On a hand orthosis, elastic cords are clamped between a toothed bed and a cam that the wearer opens with one finger. Design the cam, to fit two lock bodies: 200 a year.

Datum: the pivot, x toward the elbow. The pivot is a coiled pin, 2.13 to 2.25 mm across, in a pocket 13.2 wide, from x -2.9 to 5.6. The bed's teeth lie 6.2 mm below it in one body, under four folded cords 2.2 thick (2.4 when slack). In the other they lie 5.75 below, under one flat cord 1.1 thick. The cords pull toward the fingers, with 60 N at most.

A spring round the pin, 4.1 across and 5.9 wide, has legs reaching 5.5 toward the fingers; one pushes up on the cam, with 38 N mm when open, and the other rests on the body, 2.6 below the pivot. The body is 15.8 by 16.5 mm in plan, from x -9 to 6.8, and its top, which slopes both ways 2.6 from the pivot, lets the cam turn 32 degrees open and 24 shut. Slack cords must pass freely when it is open.

A plain spring that could hold 60 N would be hard to press with one finger, so the cords do the clamping. The first tooth sits 5.2 mm from the pivot and 14 degrees behind it. The pull drags it toward the bed once friction exceeds tan 14 = 0.25, before the pin's own friction. The folded cords hold the cam further open and need an estimated 0.32 to 0.43; coarse teeth should give more, which a pull test must show. A second tooth, 0.5 mm further out and 20 degrees on, takes over when the cord squeezes thinner and the cam turns further shut.

Turned 32 degrees open, the first tooth stands 3.6 mm below the pivot. That leaves 2.6 mm over the lower bed, clear of a slack cord.

A shield-shaped cap covers the body and is the lever. Pressed about 8 mm ahead of the pivot, it needs 38 / 8 = 5 N once the cords are slack. A slot 6.4 mm wide takes the spring.

It is PA12, printed in nylon powder on its side for sharp teeth, and not tumbled. The bore is reamed to 2.5 mm to run free on the pin.

The part in build123d (millimetres):

```python
"""Lock cam. A shield-shaped cap on a toothed spiral cam, which the cords' own pull turns into them; its origin is its pivot."""

from math import asin, atan2, cos, degrees, hypot, radians, sin
from build123d import *

FINGERS = ("index", "middle", "ring", "little")
LOCK_FRONT, LOCK_BACK, LOCK_WIDTH, LOCK_NOSE, LOCK_TAPER, LOCK_CORNER = -8, 7.8, 16.5, 7, 6, 2.5
CAP, CAP_INSET, CAP_EDGE = 1.6, 0.4, 0.6
LOCK_PLAY = 0.2
LANE, DIVIDER = 2.7, 0.8                # a finger's cord passes folded, in a lane of its own
TOOTH = 0.8
CAM_TEETH = 2
CAM_X = 1
CAM_WIDTH = len(FINGERS) * (LANE + DIVIDER) - DIVIDER
CAM_RADIUS, CAM_ANGLE = 5.2, 14         # the first tooth: from the pivot, and behind its plumb line
CAM_STEP, CAM_PITCH = 0.5, 20           # from tooth to tooth the spiral rises so much, in so many degrees
CAM_HUB, CAM_NECK, CAM_RISE = 4.7, 1.4, 2.6         # hub, pivot to the neck's front, and pivot to the cap
CAM_SHUT = 24
CAM_BORE = 2.5                          # reamed; in the pocket the pin keeps its free size of 2.13 to 2.25, so 0.25 to 0.37 of play
SPRING_WIRE = 0.7
SPRING_RADIUS = 1.7
SPRING_ARM = 5.5
SPRING_ROOM, SPRING_CLEAR = 6.4, 2.35   # width and radius of its slot in the cam
LEG_RISE = CAM_RISE - SPRING_WIRE / 2   # one leg's tip lies under the cap, the other's as far below the pivot, on the body
LEG_ANGLE = degrees(atan2(LEG_RISE, SPRING_ARM) - asin(SPRING_RADIUS / hypot(SPRING_ARM, LEG_RISE)))


def shield(inset=0, width=LOCK_WIDTH):
    y, shoulder = width / 2, LOCK_FRONT + LOCK_TAPER * (width - LOCK_NOSE) / (LOCK_WIDTH - LOCK_NOSE)
    with BuildSketch() as plan:
        Polygon((LOCK_BACK, -y), (LOCK_BACK, y), (shoulder, y), (LOCK_FRONT, LOCK_NOSE / 2), (LOCK_FRONT, -LOCK_NOSE / 2), (shoulder, -y), align=None)
        fillet(plan.vertices(), LOCK_CORNER)
        if inset:
            offset(amount=-inset)
    return plan.sketch


def polar(radius, angle):
    return radius * sin(radians(angle)), -radius * cos(radians(angle))

cap = Pos(-CAM_X, 0) * shield(CAP_INSET)
spiral = [(CAM_RADIUS + k * CAM_STEP, CAM_ANGLE + k * CAM_PITCH) for k in range(CAM_TEETH)]
teeth = [corner for radius, angle in spiral for corner in (polar(radius - CAM_STEP - TOOTH, angle - CAM_PITCH), polar(radius, angle))]
ramp = CAM_SHUT + LEG_ANGLE         # the floor of the spring's slot clears the lower leg when the cam is shut
floor = Vector(*polar(SPRING_CLEAR, ramp))
with BuildPart() as cam:
    with BuildSketch(Plane.XZ):
        Polygon((-CAM_NECK, CAM_RISE), (-CAM_NECK, 0), (-CAM_HUB / 2, 0), *teeth, (teeth[-1][0], CAM_RISE), align=None)
        Circle(CAM_HUB / 2)
    extrude(amount=CAM_WIDTH / 2 - LOCK_PLAY, both=True)
    with BuildSketch(Plane.XZ):
        Circle(SPRING_CLEAR)
        Polygon(floor, (0, 0), (0, CAM_RISE), (-SPRING_ARM, CAM_RISE), floor + Vector(-SPRING_ARM, 0).rotate(Axis.Z, ramp), align=None)
    extrude(amount=SPRING_ROOM / 2, both=True, mode=Mode.SUBTRACT)
    with Locations(*[Plane((0, side * (CAM_WIDTH / 2 - LOCK_PLAY), 0), z_dir=(0, side, 0)) for side in (1, -1)]):
        CounterSinkHole(CAM_BORE / 2, CAM_BORE / 2 + LOCK_PLAY, CAM_WIDTH / 2, counter_sink_angle=90)
    with BuildSketch(Plane.XY.offset(CAM_RISE)):
        add(cap)
    extrude(amount=CAP)
    fillet(cam.faces().sort_by(Axis.Z)[-1].edges(), CAP_EDGE)

result = cam.part
```
